Four equal toothed pulleys run two belt drives in a robot's forearm, both at 1:1, so we need 6,000 a year.

The belts are HTD with 5 mm pitch, 9 wide; one is 425 long on 162.5 mm centres, the other 600 on 250. Each pulley sits on an 8 mm shaft with a 2 × 2 × 6 key, which stands 0.8 mm out of the shaft and needs a keyway 1 mm deep in the hub. It bears on a ring or shoulder of at most 13 mm diameter, and the shaft ends 12.5 mm beyond that face. On one of the shafts a bearing housing, 70 mm across with a 19 mm bore, surrounds the ring and ends level with its face; the turning pulley must not rub on it. An M3 screw in the shaft's end holds a 36 mm steel disc against the pulley, which also guides the belt on that side.

Torque peaks at 0.9 N m and speed at 6,000 rpm. The space is dry and closed.

The belts settle the tooth count: (425 - 2 × 162.5) / 5 = 20, and the longer belt gives the same. At a pitch radius of 15.9 mm the pull is 0.9 / 0.0159 = 57 N, which aluminium bears easily. Low inertia matters more at 6,000 rpm, so the pulley is 6061-T6.

It is 13 long, half a millimetre more than the shaft, so the end screw clamps the pulley and not the shaft. A 12 mm hub, 2 high, meets the ring behind and keeps the flange 2 mm clear of the bearing housing.

Only the inner flange, 36 across and 1.2 thick, is part of the piece. With the other end open, the grooves can be milled down to the flange and the belt slides on. That leaves 9.8 mm for the 9 mm belt. The groove corners are rounded to 0.5, and the keyway is broached right through.

The model, in CadQuery:

```python
"""Pulley."""

import cadquery as cq

FINE_EDGE = 0.3  # the finer chamfer that this pulley has

SHAFT_D = 8
KEY = (2, 6, 1.2, 1)  # DIN 6885: width, length, depth in the shaft, depth in the hub
HUB_L = 13
PULLEY_TEETH = 20
PULLEY_TIP_D = 30.7
PULLEY_FLANGE_D = 36
PULLEY_FLANGE = (2, 3.2)
PULLEY_HUB_D = 12
GROOVE_R, GROOVE_DEPTH, TOOTH_TIP_R = 1.65, 2.2, 0.5  # HTD 5M: round grooves that flare into rounded tips
GROOVE_AT = PULLEY_TIP_D / 2 - GROOVE_DEPTH + GROOVE_R

bore_r, hub_r = SHAFT_D / 2, PULLEY_HUB_D / 2
flange_r, tip_r = PULLEY_FLANGE_D / 2, PULLEY_TIP_D / 2

# A turned profile (radius, height) with its outer corners chamfered
PULLEY = [
    (bore_r + FINE_EDGE, 0),
    (hub_r - FINE_EDGE, 0),
    (hub_r, FINE_EDGE),
    (hub_r, PULLEY_FLANGE[0]),
    (flange_r - FINE_EDGE, PULLEY_FLANGE[0]),
    (flange_r, PULLEY_FLANGE[0] + FINE_EDGE),
    (flange_r, PULLEY_FLANGE[1] - FINE_EDGE),
    (flange_r - FINE_EDGE, PULLEY_FLANGE[1]),
    (tip_r, PULLEY_FLANGE[1]),
    (tip_r, HUB_L - FINE_EDGE),
    (tip_r - FINE_EDGE, HUB_L),
    (bore_r + FINE_EDGE, HUB_L),
    (bore_r, HUB_L - FINE_EDGE),
    (bore_r, FINE_EDGE),
]

teeth = (
    cq.Sketch()
    .circle(tip_r)
    .parray(GROOVE_AT, 0, 360, PULLEY_TEETH)
    .circle(GROOVE_R, mode="s")
    .reset()
    .vertices()
    .fillet(TOOTH_TIP_R)
)

toothed_l = HUB_L - PULLEY_FLANGE[1]
above_flange = cq.Workplane("XY", origin=(0, 0, PULLEY_FLANGE[1]))
grooves = (
    above_flange.circle(flange_r).extrude(toothed_l)
    .cut(above_flange.placeSketch(teeth).extrude(toothed_l))
)

key_top = bore_r + KEY[3]
keyway = cq.Workplane("XY").center(key_top / 2, 0).rect(key_top, KEY[0]).extrude(HUB_L)

pulley = (
    cq.Workplane("XZ")
    .polyline(PULLEY)
    .close()
    .revolve(360, (0, 0), (0, 1))
    .cut(grooves)
    .cut(keyway)
)

result = pulley
```
